We need the crank that turns a hand-driven shaft's 90° into the push and pull on an isolating blade. Datum is the shaft's axis.

The shaft is 24.95 across and has an 8 mm cross hole, square to the crank's direction, for a grooved pin. At a radius of 94 the crank holds the eye of a link on a 10 mm pin. The eye is 12.7 wide with a radius of 12. Its 10 mm rod leaves at 62° to the line back to the shaft at one end of travel, and points outward at the other, 16.3° off the crank's line.

If one phase catches, a single crank gets the full 130 N m. Play on the shaft shows up as lost blade travel, so it has to be taken out at assembly. Indoor air; three a unit, 1,500 a year.

At the 62° end, 130 N m puts 130 / (0.094 x sin 62°) = 1.6 kN on the link. The other end is the worse: 130 / (0.094 x sin 16.3°) = 4.9 kN, which presses on the fork's pin holes with 4,900 / (2 x 4.75 x 10) = 52 MPa, and they bear that easily. The crank is 23 wide: a round hub of 40, then an arm 26 high, blended with radii of 8. The end is a fork with a 13.5 gap for the 12.7 eye. It is cut 22 back from the pin, where the eye needs 12 and the slanting rod about 13.

The cross pin carries the torque, at 130,000 / 25 / 50.3 = 103 MPa in shear. A pin alone leaves the bore's play, so the hub is slit: 5 wide, out to 60 from the axis, with a hole of 9 for an M8 clamp bolt at 40. The slit's outer end is closed, so the bolt nips the bore by hundredths only; that is to be tested.

At 1,500 a year a wax tool pays for this shape. The bore is cast at 23 and finished to 25; fork, slit and pin holes are machined. 42CrMo4 keeps the fork's 4.75 cheeks and the pin's seats strong.

CAD program (build123d, mm):

```python
"""Disconnector crank. Investment casting with a slit hub: the bolt takes out the play, the cross pin carries the torque."""

from math import acos, cos, degrees, radians, sin, atan2
from build123d import *

def polar(origin, radius, angle):
    return Vector(origin) + Vector(radius * cos(radians(angle)), radius * sin(radians(angle)))


def bearing(start, end):
    return degrees(atan2(end.Y - start.Y, end.X - start.X))


ZERO = Vector(0, 0)
CLEAR = {3: 3.4, 4: 4.5, 5: 5.5, 6: 6.6, 8: 9, 10: 11, 12: 13.5}
SHAFT_D = 25
CROSS_PIN = 8
PIN_D = 10
CRANK_WIDE = 23
CRANK_HUB = 20
FORK_GAP = 13.5
ISO_CRANK_R = 94
ISO_CRANK_NOSE = 13
ISO_CLAMP_AT = 40
FORK_DEEP = 22
CLAMP_SLIT = (60, 5)
CORED_D = SHAFT_D - 2  # a cast hub's bore before it is reamed


def arm(hub, end, nose, start=ZERO):
    """A lever's outline: two circles and their tangents."""
    way, lean = bearing(start, end), degrees(acos((hub - nose) / (end - start).length))
    with BuildSketch() as sketch:
        with BuildLine():
            ThreePointArc(*[polar(start, hub, way + a) for a in (lean, 180, -lean)])
            ThreePointArc(*[polar(end, nose, way + a) for a in (-lean, 0, lean)])
            for side in (lean, -lean):
                Line(polar(start, hub, way + side), polar(end, nose, way + side))
        make_face()
    return sketch.sketch


def holes(diameter, places, datum=ZERO):
    """Through holes along z."""
    with Locations(*[Vector(p) - datum for p in places]):
        Hole(diameter / 2)


def facing(origin, normal):
    return Location(Plane(origin=origin, z_dir=normal))


def shaft_seat(pin=CROSS_PIN, at=0):
    holes(SHAFT_D, [ZERO])
    with Locations(facing((0, 0, at), (0, 1, 0))):
        Hole(pin / 2)


def fork(radius):
    with Locations((radius, 0)):
        Box(2 * FORK_DEEP, 60, FORK_GAP, mode=Mode.SUBTRACT)
    holes(PIN_D, [(radius, 0)])


def clamp_slit():
    with BuildSketch() as slit:
        SlotOverall(*CLAMP_SLIT, align=(Align.MIN, Align.CENTER))
    return slit.sketch


def disconnector_crank_casting():
    with BuildPart(mode=Mode.PRIVATE) as casting:
        extrude(arm(ISO_CRANK_NOSE, Vector(ISO_CRANK_R, 0), ISO_CRANK_NOSE), CRANK_WIDE / 2, both=True)
        Cylinder(CRANK_HUB, CRANK_WIDE)
        fillet([e for e in casting.edges().filter_by(Axis.Z) if 10 < e.center().X < CRANK_HUB], 8)
        holes(CORED_D, [ZERO])
    return casting.part


with BuildPart() as crank:
    add(disconnector_crank_casting())
    fork(ISO_CRANK_R)
    extrude(clamp_slit(), CRANK_WIDE, both=True, mode=Mode.SUBTRACT)
    with Locations(facing((ISO_CLAMP_AT, 0, 0), (0, 1, 0))):
        Hole(CLEAR[8] / 2)
    shaft_seat()

result = crank.part
```
